An operator swings a tug's heavy ring-shaped gate by hand. You are designing the cover that carries the grip, one per tug, 40 a year. Datum: the ring's centre, angles from +x.

The cover lies on the gate's steel plate. The grip, with an M10 stud 27 long, screws down through it at (0, 497). A second M10 screw sits at (311.5, 393.1).

A neighbouring cover, 15 thick, should lie flush with yours. It borders you along radius 474.5 from 54.2° to 92.2°, and along radial edges at both those angles. A fixed part begins at x 338. Gear teeth start at radius 532, and the wheel's space begins inside radius 440 and below y 320.

The pull is about 300 N at the grip, 72 high. It must be easy to see in the rain.

To lie flush with its neighbour the plate is 15 thick. That also suits the grip: of its 27 stud, 12 remain to screw into the gate below. A 300 N pull at 72 is only 22 N m, so strength doesn't decide anything.

It is laser-cut from S355, its edges are broken for the hand, and it is powder coated red so the gate stands out.

The outline is a curved band from radius 476 to 531, which stays off the teeth. It leaves a 1.5 seam to the neighbour, enough for two coated edges. From 54° toward the fixed part it widens inward to radius 445, and it ends at x 335, 3 short of that part. Corners are rounded R4.

The grip's stud passes a 10.5 hole. The second screw sits at one end of a slot 12 wide and 38 long. Together they keep the plate from turning.

The part in CadQuery (millimetres):

```python
"""Handle plate."""

from math import cos, radians, sin, sqrt
import cadquery as cq

SLAB = 15
CAP_R0 = 445
CAP_R1 = 531
TOP_SEAM_R = 476
TOP_SEAM_ENDS = (54, 92)
TOP_SLOT = (497, 53)
HINGE_ANGLE = 134
HINGE_R = 516
HINGE = (HINGE_R * cos(radians(HINGE_ANGLE)), HINGE_R * sin(radians(HINGE_ANGLE)))
GATE_R = 721
LOCK_Y = 355
LOCK = (HINGE[0] + sqrt(GATE_R**2 - (HINGE[1] - LOCK_Y) ** 2), LOCK_Y)
GATE_SILL = LOCK_Y - 28
GATE_HANDLE = (0, 497)


def polar(r, angle):
    return r * cos(radians(angle)), r * sin(radians(angle))


CAP_LUG = 24
TOP_SLOT_L = 26

tab, end = TOP_SEAM_ENDS
lock_side = LOCK[0] - CAP_LUG - 3

# The outer part of the gate's top from the handle to the lock, and all its width at the lock
plate = (
    cq.Workplane("XY")
    .moveTo(*polar(CAP_R0, tab))
    .threePointArc(polar(CAP_R0, 50), (sqrt(CAP_R0**2 - GATE_SILL**2), GATE_SILL))
    .lineTo(lock_side, GATE_SILL)
    .lineTo(lock_side, sqrt(CAP_R1**2 - lock_side**2))
    .threePointArc(polar(CAP_R1, 70), polar(CAP_R1, end))
    .lineTo(*polar(TOP_SEAM_R, end))
    .threePointArc(polar(TOP_SEAM_R, (tab + end) / 2), polar(TOP_SEAM_R, tab))
    .close()
    .extrude(SLAB)
    .edges("|Z")
    .fillet(4)
)

handle_hole = cq.Workplane("XY").pushPoints([GATE_HANDLE]).circle(10.5 / 2).extrude(SLAB)
top_slot = (
    cq.Workplane("XY")
    .pushPoints([polar(*TOP_SLOT)])
    .slot2D(TOP_SLOT_L + 12, 12, TOP_SLOT[1] + 110)
    .extrude(SLAB)
)

result = plate.cut(handle_hole).cut(top_slot)
```
